The lid of a chip test socket swings on a 2 mm shaft and presses a pad on the chip. Take the shaft's axis as datum, in mm.

- Base: lugs begin 15.4 out on each side; its rim lies 1.8 below, but from 9.1 to 15.4 out it is sunk to 3.3 below, from 3.2 ahead to the rear edge. Lands there, 3 behind and 3.5 below, must stop the lid at 100°.
- Coil spring round the shaft: 17.1 long, 3.6 across; its leg pushes up at 1.8 above, 7 ahead.
- Pad: 24.2 wide, 23.2 deep, top 1.1 up, with end lugs 4.6 deep rising to 5.2. It rocks 2° on a 2 mm pin 23.5 ahead, 2.9 up, which has a 2.08 mm knurl over the last 7 at one end, must stay fixed in the lid and pushes up with 45 N at worst.
- Latch: 24.3 wide, on a 2 mm shaft 46.5 ahead, 3.3 up. Its tab reaches back to 37 ahead, underside 4.5 up, and tips down 10° against a 4 mm spring standing at datum height, 40 ahead.

Use is up to 105 °C; 3,000 a year.

Everything hangs on three parallel axes, so one injection moulding in PEI carries all their bores, formed by side pins. PEI stands the 105 °C and needs no filler here, since nothing in the lid must follow the board.

Two knuckles run on the hinge shaft in 2.1 mm bores; their flat backs land on the base at 100°. Two ears hold the latch shaft in 2.05 mm seats, on either side of a 25 mm notch. The notch's floor stops the tab, and a ramp behind it leads the finger in. The pad pin's bore is 2.0 mm: the plain length slides in, and the 2.08 mm knurl bites for a press fit. The bore runs through solid webs between the side pockets.

Pockets from above and hollows from below keep most walls between 1.3 and 3 mm, so the thick block does not sink. The hollow over the pad leaves 0.4 mm above it, which sets its 2° of rock. The underside stands 0.3 mm above the base's rim, so a hard push ends there and not in the chip.

CAD program (CadQuery, mm):

```python
"""Lid. The origin lies midway across, 23.5 ahead of the hinge shaft's axis and 9.7 below it; y points to the rear, z up. Pivots are (y, z)."""

import cadquery as cq
from math import radians, sqrt, tan

SEAT_D = 2.05
BORE_D = 2.1
KNUCKLE_R = 3
PLAY = 0.2
HINGE, PAD_PIVOT, LATCH_PIVOT = (23.5, 9.7), (0, 12.6), (-23, 13)
MOUTH_D = 3.2
MOUTH_DEPTH = 0.8
PAD_PIN_SEAT = 2
DRAFT, CORNER_R = 1, 0.4
WIDTH = 43
BASE_REAR = HINGE[0] + KNUCKLE_R
LID_FRONT, LID_REAR, LID_Z, LID_TOP = -20.5, HINGE[0] - KNUCKLE_R - PLAY, 8.2, 19
SLOPE_Y, SLOPE, CROWN_R, EDGE_R = 10, 12, 45, 0.6
KNUCKLE_IN, KNUCKLE_OUT, EAR_OUT = 9.3, 15.2, 18.3
NOTCH_W, PANEL, NOTCH_Z, RAMP_TOP, RAMP_FOOT = 25, 6.2, 12.5, 15.5, -11.5
POCKETS = [  # x from, x to, y from, y to, floor; each with its mirror image
    (14.3, 19.8, -18.4, -2, 10.3),
    (14.3, 19.8, 2, 18.7, 10.3),
    (0, 12.2, PANEL, 11.8, NOTCH_Z),
    (0, 10.6, 14.7, 19, 13.1),
    (10.6, 13.6, 21.5, 25, 12.4),
    (0, 6, -1.5, 1.5, LID_TOP - 0.2),  # label field
    (0, 7, -PANEL - 1.2, -PANEL, LID_Z),  # slots through the ramp
    (9, 12.2, -12, -8.8, LID_Z),
]
CEILING_Z, PAD_ROOM = 11.2, 12.3
COIL_WIRE = 0.7
COIL_R = 1.45
HOLLOWS = [  # as the pockets, but from below and up to a ceiling
    (0, PAD_ROOM, -PAD_ROOM, PAD_ROOM, CEILING_Z),
    (0, PAD_ROOM, -4.4, 4.4, 16.8),
    (3.8, PAD_ROOM, -18.8, -14, CEILING_Z),
    (10.6, 12.8, 14, 19.8, CEILING_Z),
    (0, 9, 14, LID_REAR + 1, HINGE[1] + COIL_R + COIL_WIRE / 2),
]
LATCH_FRONT = -27.6
LATCH_TOP = 15.8
SPRING_Y = -16.5
SPRING_Z = 9.7
SPRING_D = 4


def pair(x0, x1, y0, y1, radius=CORNER_R):
    """A rectangle and its mirror image across x = 0; they are one if x0 is 0."""
    y = (y0 + y1) / 2
    if x0 == 0:
        plan = cq.Sketch().push([(0, y)]).rect(2 * x1, y1 - y0)
    else:
        x = (x0 + x1) / 2
        plan = cq.Sketch().push([(x, y), (-x, y)]).rect(x1 - x0, y1 - y0)
    plan = plan.reset()
    if radius:
        plan = plan.vertices().fillet(radius).reset()
    return plan


def drafted(plan, z0, z1):
    """The plan extruded from z0 to z1, narrowing on the way."""
    return cq.Workplane("XY", origin=(0, 0, z0)).placeSketch(plan).extrude(z1 - z0, taper=DRAFT)


rear_top = LID_TOP - (BASE_REAR - SLOPE_Y) * tan(radians(SLOPE))
slope = (
    cq.Workplane("YZ")
    .polyline([(SLOPE_Y, LID_TOP), (BASE_REAR, rear_top), (BASE_REAR, LID_TOP)])
    .close()
    .extrude(WIDTH / 2, both=True)
)

# room for the latch, ending in a ramp for the finger
ramp = (
    cq.Workplane("YZ")
    .polyline([(RAMP_FOOT, NOTCH_Z), (-PANEL, NOTCH_Z), (-PANEL, RAMP_TOP)])
    .close()
    .extrude(WIDTH / 2, both=True)
)
notch = drafted(pair(0, NOTCH_W / 2, LATCH_FRONT, -PANEL), LID_TOP, NOTCH_Z).cut(ramp)

lid = drafted(pair(0, WIDTH / 2, LID_FRONT, LID_REAR, 0), LID_Z, LID_TOP).cut(slope)
lid = lid.edges(cq.selectors.NearestToPointSelector((0, SLOPE_Y, LID_TOP))).fillet(CROWN_R)
lid = (
    lid.edges()
    .filter(lambda e: e.Center().z > LID_Z + 1 and (abs(e.Center().x) > 1 or e.Center().y < 0))
    .fillet(EDGE_R)
)

# Hinge knuckles; their flat backs stop the open lid
lid = lid.union(drafted(pair(KNUCKLE_IN, KNUCKLE_OUT, LID_REAR - 1, BASE_REAR, 0), HINGE[1], LID_TOP))
lid = lid.cut(slope)
lid = (
    lid.edges("|X")
    .filter(lambda e: e.Center().y > HINGE[0] and e.Center().z > NOTCH_Z)
    .fillet(EDGE_R)
)
y, z = HINGE
for x in (KNUCKLE_IN, -KNUCKLE_OUT):
    lid = lid.union(
        cq.Workplane("YZ", origin=(x, 0, 0))
        .moveTo(y - KNUCKLE_R - 1, z)
        .lineTo(y + KNUCKLE_R, z)
        .threePointArc((y, z - KNUCKLE_R), (y - sqrt(KNUCKLE_R**2 - (z - LID_Z) ** 2), LID_Z))
        .lineTo(y - KNUCKLE_R - 1, LID_Z)
        .close()
        .extrude(KNUCKLE_OUT - KNUCKLE_IN)
    )
lid = lid.cut(notch)

# Ears for the latch shaft
y, z = LATCH_PIVOT
ear_r = LATCH_TOP - z
for x in (NOTCH_W / 2, -EAR_OUT):
    lid = lid.union(
        cq.Workplane("YZ", origin=(x, 0, 0))
        .moveTo(y + KNUCKLE_R, z - ear_r)
        .lineTo(y, z - ear_r)
        .threePointArc((y - ear_r, z), (y, z + ear_r))
        .lineTo(y + KNUCKLE_R, z + ear_r)
        .close()
        .extrude(EAR_OUT - NOTCH_W / 2)
    )

for mouth, rooms in (LID_TOP, POCKETS), (LID_Z, HOLLOWS):
    for *plan, end in rooms:
        lid = lid.cut(drafted(pair(*plan), mouth, end))
lid = lid.cut(
    cq.Workplane("XY", origin=(0, SPRING_Y, SPRING_Z))
    .circle(SPRING_D / 2 + PLAY)
    .extrude(NOTCH_Z - SPRING_Z)
)

# Bores
for pivot, diameter in (HINGE, BORE_D), (LATCH_PIVOT, SEAT_D), (PAD_PIVOT, PAD_PIN_SEAT):
    lid = lid.cut(
        cq.Workplane("YZ").moveTo(*pivot).circle(diameter / 2).extrude(WIDTH / 2, both=True)
    )
for x in (WIDTH / 2, -WIDTH / 2):
    lid = lid.cut(
        cq.Workplane("YZ", origin=(x, 0, 0))
        .moveTo(*PAD_PIVOT)
        .circle(MOUTH_D / 2)
        .extrude(MOUTH_DEPTH, both=True)
    )

result = lid
```
